Four of these clamp each controller to its panel, so 20,000 a year. Each hooks by hand into the controller's plastic side wall and carries an M3 x 30 screw that pushes on the panel's back.

Datum: the wall's outer face, depths measured behind the panel's front face.

- Wall: 2.7 to 2.8 mm thick, with 2.7 mm free inside it.
- Two keyholes, one behind the other, 12.5 mm apart. Each has a 12.4 x 2.4 mm window that leads into a 5.9 mm wide track. The clip is drawn 5.5 mm rearward and drops 1.2 mm sideways; its rear end then lies 30 mm deep.
- Panel: 2 to 6 mm thick; its cut-out ends 0.35 mm outside the wall.
- Room outside the wall: 5.85 mm, hidden by the flange.

The screw pushes with 170 N and must stay square to the panel under engine vibration. The cabinet is dry, but the air is salty.

Steel strip, 2 mm thick, is notched and folded to a U in a progressive die, then drilled, tapped and zinc plated. At 20,000 a year the die pays.

The legs run along the wall, and each has a T on its long edge: a neck 5.5 mm wide and 3.1 mm long passes the wall, and a head 12 mm wide holds behind it. Two legs, 14.5 mm over their outer faces, resist the tilt that the offset screw causes. Both are tapped in one pass, so the screw runs through two threads and stays square.

The clip is 5.8 mm wide and stays behind the flange. That puts the screw 2.9 mm from the wall, fully on the panel, and 4.3 mm from the middle of the wall. If one leg took all 170 N, the 10 mm of flat left beside the thread would see 170 x 4.3 / (10 x 2² / 6) = 110 MPa, below the 140 MPa yield of DC01. The inside bend radius is one thickness, and the thread lies 5.5 mm clear of the bend.

The part in build123d (millimetres):

```python
"""Fixing clip: z = 0 is its rear end, 30 mm deep, and z runs toward the panel.

The screw lies on the z axis, the wall's outer face at x = -2.9.
"""

from build123d import *

CLIP_T, CLIP_W, CLIP_L, CLIP_LEG, CLIP_NECK, NECK_L, HEAD_W, HEAD_L = 2, 5.8, 14.5, 11, 5.5, 3.1, 12, 2
CLIP_THREAD = 3
level = Plane.XY.offset

with BuildPart() as clip:
    with BuildSketch(Plane.YZ):  # a U of strip
        with Locations((-HEAD_W / 2, CLIP_L / 2)):
            for inset, mode in ((0, Mode.ADD), (CLIP_T, Mode.SUBTRACT)):
                RectangleRounded(2 * (CLIP_LEG - inset) + HEAD_W, CLIP_L - 2 * inset, 2 * CLIP_T - inset, mode=mode)
            Rectangle(2 * CLIP_LEG, CLIP_L, align=(Align.MIN, Align.CENTER), mode=Mode.INTERSECT)
    extrude(amount=CLIP_W / 2, both=True)
    with BuildSketch(level(0), level(CLIP_L - CLIP_T)), Locations((-CLIP_W / 2, 0)):  # T-heads behind the housing's wall
        Rectangle(NECK_L, CLIP_NECK, align=(Align.MAX, Align.CENTER))
        with Locations((-NECK_L, 0)):
            Rectangle(HEAD_L, HEAD_W, align=(Align.MAX, Align.CENTER))
    extrude(amount=CLIP_T)
    Hole(CLIP_THREAD / 2)  # both legs, tapped in one pass

result = clip.part
```
